Design the cover over the cooling fan of a pump motor. It guards the fan, lets air in from behind and sends it forward along the motor's fins. No opening may admit a 12 mm test finger.

The datum is the joint face between motor frame and rear shield; distances count backward from it.
- **Mounting:** four shield lugs, turned to Ø194.2, reach from 0 to 9.5 mm. Each has a radial M4 thread at 5 mm. Seen from the fan end, the threads lie at 39°, 129°, 219° and 309°, counterclockwise from the right-hand horizontal.
- **Fins:** their tips lie on Ø187 and end 6.5 mm ahead of the datum.
- **Fan:** it turns at 2,900 rpm, with a Ø163 disc at 44 mm. Its blades are Ø159 at 69 mm and slope in to Ø140 at 81 mm, where they end.
- **Room:** nothing beyond 110 mm, because the motor must slide back for seal changes.

The site is splashed with water. Yearly quantity: 6,000.

A guard this size with a closed end suits a drawn cup. The blank is about Ø315, and 315/195 gives a draw ratio of 1.6, so DC01 sheet of 0.91 mm can be drawn in one stroke. The bends have a 6 mm outside radius to let the sheet flow. Paint protects the steel from splashes.

The cylinder is Ø196 outside, so its bore sits directly on the turned lugs. Its rim lies just behind the fins and a little outside their tips, so the air leaves along them. Toward the back, a cone narrows to Ø156 and follows the slope of the blades. The fan keeps at least 10 mm of clearance all round, and the cowl ends at 92.5 mm.

The grille has six rings of curved slots, each 6 mm wide, half of what the test finger needs. The strips between rings are 3 mm and the spokes 3.5 mm, over three times the sheet's thickness, so they survive piercing. The middle Ø36 stays closed, as it faces little but the fan's hub. Four Ø4.5 holes take the M4 screws.

The model, in build123d:

```python
"""Cowl. x runs backward along the shaft, and the brief's datum lies at x = 305; z points up."""

import math
from build123d import *

COWL_X, COWL_KNEE_X, COWL_END_X, COWL_R, COWL_END_R, COWL_T = 304, 370, 397.5, 98, 78, 0.91
COWL_BEND_R, COWL_SCREW_X, COWL_SCREW_ANGLE = 6, 310, 39
GRILLE_SLOT, GRILLE_SPOKES, GRILLE_SPOKE_W, GRILLE_RADII = 6, 6, 3.5, range(21, 67, 9)
CLEARANCE = {4: 4.5, 5: 5.5, 6: 6.6, 10: 11}  # ISO 273
COWL_SCREW = (4, 8)
COWL_TAP = (COWL_SCREW[0], 8.5, 10)


def polar(radius, angle):
    return radius * math.cos(math.radians(angle)), radius * math.sin(math.radians(angle))


def across(x):
    """The plane square to the shaft at a station; its own x and y are the pump's y and z."""
    return Plane.YZ.offset(x)


def outline(points, plane=Plane.XY):
    """A closed sketch through (u, v) corners; a third number rounds that corner. On XY it is a half section (x, radius)."""
    with BuildSketch(plane) as sketch:
        Polygon(*[p[:2] for p in points], align=None)
        for u, v, radius in (p for p in points if len(p) == 3):
            fillet(sketch.vertices().sort_by_distance((u, v, 0))[0], radius)
    return sketch.sketch


def facing(at, way):
    """A place whose z axis points that way."""
    return Plane(at, z_dir=way).location


COWL_SCREW_ANGLES = [COWL_SCREW_ANGLE + 90 * k for k in range(4)]


def cowl_screw_places(radius):
    return [facing((COWL_SCREW_X, *polar(radius, angle)), (0, *polar(1, angle))) for angle in COWL_SCREW_ANGLES]


def cowl_skins():
    """The outlines (x, radius) outside and inside, from the rim to the middle of the grille."""
    half_bend = math.atan2(COWL_R - COWL_END_R, COWL_END_X - COWL_KNEE_X) / 2
    knee, end, inner = COWL_T * math.tan(half_bend), COWL_T * math.tan(math.pi / 4 - half_bend), COWL_BEND_R - COWL_T
    return ([(COWL_X, COWL_R), (COWL_KNEE_X, COWL_R, COWL_BEND_R), (COWL_END_X, COWL_END_R, COWL_BEND_R), (COWL_END_X, 0)],
            [(COWL_X, COWL_R - COWL_T), (COWL_KNEE_X - knee, COWL_R - COWL_T, inner), (COWL_END_X - COWL_T, COWL_END_R - end, inner), (COWL_END_X - COWL_T, 0)])


def grille():
    """Rings of curved slots between spokes"""
    with BuildSketch() as slots:
        for radius in GRILLE_RADII:
            span = 360 / GRILLE_SPOKES - math.degrees((GRILLE_SLOT + GRILLE_SPOKE_W) / radius)
            with BuildLine(mode=Mode.PRIVATE):
                arc = CenterArc((0, 0), radius, -span / 2, span)
            with PolarLocations(0, GRILLE_SPOKES):
                SlotArc(arc, GRILLE_SLOT)
    return slots.sketch


outside, inside = cowl_skins()
with BuildPart() as cowl:
    revolve(outline([*outside, *reversed(inside)]), Axis.X)
    extrude(across(COWL_END_X) * grille(), COWL_T, dir=(-1, 0, 0), mode=Mode.SUBTRACT)
    with Locations(*cowl_screw_places(COWL_R)):
        Hole(CLEARANCE[COWL_TAP[0]] / 2, 3)

result = cowl.part
```
